Crews plug in a drone's battery at its rear leg, and the fixed half of the connector needs a mount there. The leg is a round tube of 18 mm, which must not be drilled there. From the leg's axis, the socket's centre lies 23 mm to one side. The socket is 16 mm thick, 40 mm high along the leg and 30 mm long, from 22 mm ahead of the axis to 8 mm behind it. It has an M3 thread in its outer face, 8 mm ahead of the axis. The plug is as thick and as high as the socket, and is pulled out rearward, with up to 100 N. Expect rain and knocks, and 200 pieces a year.

Since the tube may not be drilled, the holder clamps round it. The ring is 25 mm across and 20 mm high, bored 18.1 mm, with a 1.2 mm slit between two ears that an M3 screw draws together.

On the other side is an open-ended box for the socket, 30 mm long. Its pocket has 0.3 mm of play in thickness and 0.15 mm above and below. The outer wall is 2.5 mm thick, with a 3.4 mm hole for a screw into the socket, so the plug's pull cannot draw the socket out.

That pull acts 23 mm beside the leg and twists the ring with 2.3 N m. Only the clamp's friction resists it, which is to be tested on a wet tube.

Ring, ears and box are one piece of sintered PA12, which needs no mould for 200 a year.

CAD program (CadQuery, mm):

```python
"""Plug holder."""

import cadquery as cq

CLEAR = {3: 3.4, 4: 4.5, 5: 5.5}  # clearance holes, ISO 273 medium
LEG_D = 18
RING_D, RING = 25, 20
WALL = 2.5
PLUG = (16, 40)
SCREW_Y = -8
X = 23
LENGTH = 30


def both(half):
    return (-half, half)


def block(x, y, z):
    """A box between two limits on each axis."""
    return cq.Workplane("XY", origin=(x[0], y[0], z[0])).box(
        x[1] - x[0], y[1] - y[0], z[1] - z[0], centered=False
    )


(t, height), ear_x = PLUG, -RING_D / 2 - 4

ring = cq.Workplane("XY").circle(RING_D / 2).extrude(RING / 2, both=True)
ear = block((ear_x - 5, 0), both(6), both(RING / 2))
bore = cq.Workplane("XY").circle((LEG_D + 0.1) / 2).extrude(height / 2, both=True)
slit = block((ear_x - 5, 0), both(0.6), both(height / 2))
clamp_hole = cq.Workplane("XZ", origin=(ear_x, 0, 0)).circle(CLEAR[3] / 2).extrude(6, both=True)
pocket = block((X - t / 2 - 0.3, X + t / 2), both(LENGTH), both(height / 2 + 0.15))
screw_hole = cq.Workplane("YZ", origin=(X, SCREW_Y, 0)).circle(CLEAR[3] / 2).extrude(t)

result = (
    block((X - t / 2 - WALL - 2, X + t / 2 + WALL), both(LENGTH / 2), both(height / 2 + WALL))
    .edges("|Y")
    .chamfer(2)
    .union(ring)
    .union(ear)
    .cut(bore)
    .cut(slit)
    .cut(clamp_hole)
    .cut(pocket)
    .cut(screw_hole)
)
```
